A servo motor's rear end needs closing, and its rear bearing needs a seat. Datum: the housing's rear joint face and the shaft axis; millimetres; angles from the top toward the right, seen from the front.

- Housing: bore 76.3; O-ring 74 × 1.5; M4 screws at (35.6 up, 22.2 right) and every quarter turn.
- Bearing 35 × 11, from 10 ahead of the joint to 1 behind. A plate clamps its front face, drawn up by three M3 screws from the rear, on radius 20.6 at 45, 165 and 285°.
- Encoder carrier, on a face 3.5 behind the joint: centred in a 30 hole, M2.5 screws on radius 20.5 at 0, 120 and 240°.
- Cover: M3 screws on radius 33.5 at 45° and every quarter turn. Its 5.4 noses stop 2.5 behind the joint. Water can reach these screws.
- Leads lie outside radius 25, more than 7 ahead of the joint; where they turn down to their pads, at 188 to 214°, they rise to 5.5 ahead.
- Bearing load: 239 N across, 246 N rearward. IP67, 95 °C.
- 50,000 a year.

The bearing must sit true to the housing's bore, so spigot and bearing seat are turned in one chucking on an A380 die casting.

The spigot is 76.26, 0.04 smaller than the bore. It has 2.5 of plain pilot ahead of the O-ring, so the shield is centred before the rubber enters. The groove's floor is 74 across, which squeezes the ring from 1.5 to 1.15.

The bearing seat is 35.01 and ends at a shoulder that takes the rearward thrust. It is 0.25 shorter than the bearing's reach, so the plate clamps the ring and not the casting.

The shield's own wall is only 3.5 thick. Bosses give the carrier and cover screws their thread length, and six ribs tie the inner bosses to the spigot ring. The cover's threads are blind: a through hole would lead water along the screw into the motor. The carrier and cover bosses stop 5.5 ahead of the joint, level with the leads' highest bends. They clear these sideways: the nearest bend is 3.3 beside a cover boss at its top and, as it turns down, comes within about 1.8 of the boss's edge.

The part in FreeCAD (millimetres):

```python
"""Rear shield.

x is up, y to the right and z rearward from the motor's front mounting face; the joint face lies at z = 87.5.
"""

import math
import FreeCAD as App
import Part
from FreeCAD import Vector

HOUSING_L = 87.5
LEDGE = 25.8
DIAGONAL = 56
ROOT_R = 0.6
STOCK = 0.5
SHIELD_SCREW = (35.6, 22.2)  # one of four, in a pinwheel
REAR_BEARING, REAR_BEARING_Z = (15, 35, 11, 6), 77.5  # 6202
REAR_BEARING_END = REAR_BEARING_Z + REAR_BEARING[2]
SHIELD_HALF, SHIELD_LEDGE, SHIELD_T = 39.5, 26.6, 3.5
SHIELD_END = HOUSING_L + SHIELD_T
SHIELD_SPIGOT_D, SHIELD_SPIGOT_Z, SHIELD_RING_R = 76.26, 81, 34.5  # 2.5 of plain pilot runs ahead of the O-ring
O_RING, O_GROOVE_Z, O_GROOVE_W = (74, 1.5), 84, 2.15
REAR_SEAT_D, REAR_HUB_R, REAR_HUB_Z, SHIELD_BORE = 35.01, 21, REAR_BEARING_Z + 0.25, 30  # the bearing stands proud, so that the retainer clamps it
BOSS_Z = 82
RETAINER_ANGLE = 45  # its ears lie between the coils
RETAINER_SCREW_R = 20.6
RETAINER_SINK = 0.5
CARRIER_SCREW_R = 20.5
COVER_SCREW_R = 33.5
COVER_NOSE_D = 5.4
COVER_NOSE_Z = 90
COVER_THREAD_L = 5.5

ORIGIN, AXIS = Vector(0, 0, 0), Vector(0, 0, 1)


def polar(r, angle):
    return r * math.cos(math.radians(angle)), r * math.sin(math.radians(angle))


def swung(point, angle):
    """A point (x, y) or a corner (x, y, radius), turned about the origin."""
    c, s = polar(1, angle)
    return (point[0] * c - point[1] * s, point[0] * s + point[1] * c, *point[2:])


def quartered(points):
    """The points of one quadrant, repeated in all four."""
    return [swung(p, 90 * k) for k in range(4) for p in points]


def rounded_run(points, radii):
    """A closed run of straight edges through the points, with an arc of the given radius at each corner."""
    corners = []
    for k, (p, r) in enumerate(zip(points, radii)):
        if not r:
            corners.append((p, None, p))
            continue
        a, b = (points[k - 1] - p).normalize(), (points[(k + 1) % len(points)] - p).normalize()
        half = math.acos(a.dot(b)) / 2
        corners.append((p + a * (r / math.tan(half)), p + (a + b).normalize() * (r / math.sin(half) - r), p + b * (r / math.tan(half))))
    edges = []
    for k, (start, middle, end) in enumerate(corners):
        if middle is not None:
            edges.append(Part.Arc(start, middle, end).toShape())
        edges.append(Part.makeLine(end, corners[(k + 1) % len(corners)][0]))
    return Part.Wire(edges)


def radii(corners):
    return [c[2] if len(c) > 2 else 0 for c in corners]


def outline(corners, z):
    """A flat outline at z from corners (x, y) or (x, y, radius)."""
    return rounded_run([Vector(c[0], c[1], z) for c in corners], radii(corners))


def revolved(corners):
    """Half a section (radius, z), revolved about z. It starts at the retainer's angle, where bosses cover the seam."""
    points = [Vector(*polar(c[0], RETAINER_ANGLE), c[1]) for c in corners]
    return Part.Face(rounded_run(points, radii(corners))).revolve(ORIGIN, AXIS, 360)


def inset(corners, by):
    """A counter-clockwise outline with each side moved inward."""
    out = []
    for before, c, after in zip([corners[-1], *corners], corners, [*corners[1:], corners[0]]):
        a = Vector(c[0] - before[0], c[1] - before[1], 0).normalize()
        b = Vector(after[0] - c[0], after[1] - c[1], 0).normalize()
        shift = Vector(-a.y - b.y, a.x + b.x, 0) * (by / (1 + a.dot(b)))
        out.append((c[0] + shift.x, c[1] + shift.y, *[max(r - math.copysign(1, a.cross(b).z) * by, min(r, 0.5)) for r in c[2:]]))
    return out


def drafted(corners, z0, z1, angle=1):
    """A prism that narrows from z0 to z1."""
    narrow = inset(corners, abs(z1 - z0) * math.tan(math.radians(angle)))
    return Part.makeLoft([outline(corners, z0), outline(narrow, z1)], True, True)


def oblong(size, r, x=0, y=0):
    return [(x + i * size[0] / 2, y + j * size[1] / 2, r) for i, j in ((1, -1), (1, 1), (-1, 1), (-1, -1))]


def tap_hole(d, pitch, length, mouth, way):
    """Half section of a blind tapped hole: countersink, thread, the drill's run-on and its point."""
    core, drilled = (d - pitch) / 2, length + 2 * pitch
    return [(r, mouth + way * z) for r, z in ((0, 0), (d / 2 + 0.2, 0), (d / 2, 0.2), (d / 2, length), (core, length), (core, drilled), (0, drilled + core * math.tan(math.radians(20))))]


def bosses(points, r_end, r_root, z, seam):
    """Tapered bosses from the joint face down to z, with the seam turned outward (0) or inward (180)."""
    cone = Part.makeCone(r_end, r_root, HOUSING_L - z, Vector(0, 0, z))
    return [cone.rotated(ORIGIN, AXIS, math.degrees(math.atan2(y, x)) + seam).translated(Vector(x, y, 0)) for x, y in points]


def joined(part, added):
    """The part with the added solids, and the edges along which they meet."""
    whole = part.fuse(added).removeSplitter()
    old = Part.makeCompound([e for s in [part, *added] for e in s.Edges if not e.Degenerated])
    roots = []
    for e in whole.Edges:
        if e.Degenerated:
            continue
        point = e.valueAt(0.6 * e.FirstParameter + 0.4 * e.LastParameter)
        if old.distToShape(Part.Vertex(point))[0] > 1e-3:
            roots.append(e)
    return whole, roots


def placed(tool, points):
    return [tool.translated(Vector(x, y, 0)) for x, y in points]


SHIELD_SCREWS = quartered([SHIELD_SCREW])
COVER_SCREWS = [polar(COVER_SCREW_R, 45 + 90 * k) for k in range(4)]
RETAINER_SCREWS = [polar(RETAINER_SCREW_R, RETAINER_ANGLE + 120 * k) for k in range(3)]
CARRIER_SCREWS = [polar(CARRIER_SCREW_R, 120 * k) for k in range(3)]
SHIELD_OUTLINE = quartered([(SHIELD_HALF, SHIELD_LEDGE, 1.5), (DIAGONAL - LEDGE, SHIELD_LEDGE, 1.2), (SHIELD_LEDGE, DIAGONAL - LEDGE, 1.2), (SHIELD_LEDGE, SHIELD_HALF, 1.5)])


def shield_casting():
    casting = drafted(SHIELD_OUTLINE, HOUSING_L - STOCK, SHIELD_END + STOCK, 3)
    # Spigot ring and bearing hub
    ring = revolved([(SHIELD_RING_R - 0.45, HOUSING_L), (SHIELD_RING_R, SHIELD_SPIGOT_Z, 0.8), (SHIELD_SPIGOT_D / 2 + 0.3, SHIELD_SPIGOT_Z), (SHIELD_SPIGOT_D / 2 + 0.5, HOUSING_L)])
    casting, roots = joined(casting, [ring])
    casting = casting.makeFillet(ROOT_R, [min(roots, key=lambda e: e.Length)])
    hub = revolved([(0, HOUSING_L), (0, REAR_HUB_Z - STOCK), (REAR_HUB_R, REAR_HUB_Z - STOCK), (REAR_HUB_R + 0.5, HOUSING_L)])
    casting, roots = joined(casting, [hub])
    casting = casting.makeFillet(ROOT_R, roots)
    # Bosses for the retainer, the carrier and the cover, and ribs to the ring
    casting, roots = joined(casting, bosses(RETAINER_SCREWS, 3.2, 3.7, REAR_HUB_Z - STOCK, 180))
    casting = casting.makeFillet(ROOT_R, roots)
    casting, roots = joined(casting, bosses(CARRIER_SCREWS, 2.8, 3.1, BOSS_Z, 180))
    casting = casting.makeFillet(ROOT_R, roots)
    casting = casting.fuse(bosses(COVER_SCREWS, 3.1, 3.45, BOSS_Z, 0)).removeSplitter()
    rib = drafted(oblong((15.5, 2.6), 0, 28), HOUSING_L, HOUSING_L - 3, 4)
    ribs = [rib.rotated(ORIGIN, AXIS, start + 120 * k) for start in (0, RETAINER_ANGLE) for k in range(3)]
    casting, roots = joined(casting, ribs)
    casting = casting.makeFillet(ROOT_R, roots)
    # Cored bearing seat and shaft bore
    return casting.cut(revolved([(0, REAR_HUB_Z - STOCK), (REAR_SEAT_D / 2 - 0.25, REAR_HUB_Z - STOCK), (REAR_SEAT_D / 2 - 0.8, REAR_BEARING_END - 0.4, 0.8),
                                 (SHIELD_BORE / 2 - 0.3, REAR_BEARING_END - 0.4), (SHIELD_BORE / 2 - 0.6, SHIELD_END + STOCK), (0, SHIELD_END + STOCK)]))


SPIGOT_PROFILE = [(SHIELD_SPIGOT_D / 2 - 0.4, SHIELD_SPIGOT_Z), (SHIELD_SPIGOT_D / 2, SHIELD_SPIGOT_Z + 0.5), (SHIELD_SPIGOT_D / 2, HOUSING_L), (49, HOUSING_L)]
REAR_SEAT_PROFILE = [(REAR_SEAT_D / 2 + 0.4, REAR_HUB_Z), (REAR_SEAT_D / 2, REAR_HUB_Z + 0.6), (REAR_SEAT_D / 2, REAR_BEARING_END), (SHIELD_BORE / 2, REAR_BEARING_END), (SHIELD_BORE / 2, SHIELD_END + 1)]
CARRIER_THREAD_L = 5.4

shield = shield_casting()
shield = shield.common(Part.makeBox(100, 100, SHIELD_END - REAR_HUB_Z, Vector(-50, -50, REAR_HUB_Z)))
shield = shield.cut(revolved([*SPIGOT_PROFILE, (49, SHIELD_SPIGOT_Z)]))
shield = shield.cut(revolved(oblong((4, O_GROOVE_W), 0, O_RING[0] / 2 + 2, O_GROOVE_Z + O_GROOVE_W / 2)))
shield = shield.cut(revolved([*REAR_SEAT_PROFILE, (0, SHIELD_END + 1), (0, REAR_HUB_Z)]))

screw_hole = Part.makeCylinder(4.3 / 2, SHIELD_T + 2, Vector(0, 0, HOUSING_L - 1))
retainer_hole = Part.makeCylinder(3.4 / 2, SHIELD_END - REAR_HUB_Z + 2, Vector(0, 0, REAR_HUB_Z - 1))
retainer_sink = Part.makeCylinder(3, RETAINER_SINK + 1, Vector(0, 0, SHIELD_END - RETAINER_SINK))
cover_nose = Part.makeCylinder(COVER_NOSE_D / 2 + 0.05, SHIELD_END - COVER_NOSE_Z + 1, Vector(0, 0, COVER_NOSE_Z))
cover_thread = revolved(tap_hole(3, 0.5, COVER_THREAD_L, COVER_NOSE_Z, -1))
carrier_thread = revolved(tap_hole(2.5, 0.45, CARRIER_THREAD_L, SHIELD_END, -1))
for tool, points in (
    (screw_hole, SHIELD_SCREWS),
    (retainer_hole, RETAINER_SCREWS),
    (retainer_sink, RETAINER_SCREWS),
    (cover_nose, COVER_SCREWS),
    (cover_thread, COVER_SCREWS),
    (carrier_thread, CARRIER_SCREWS),
):
    shield = shield.cut(placed(tool, points))

result = shield
Part.show(result)
```
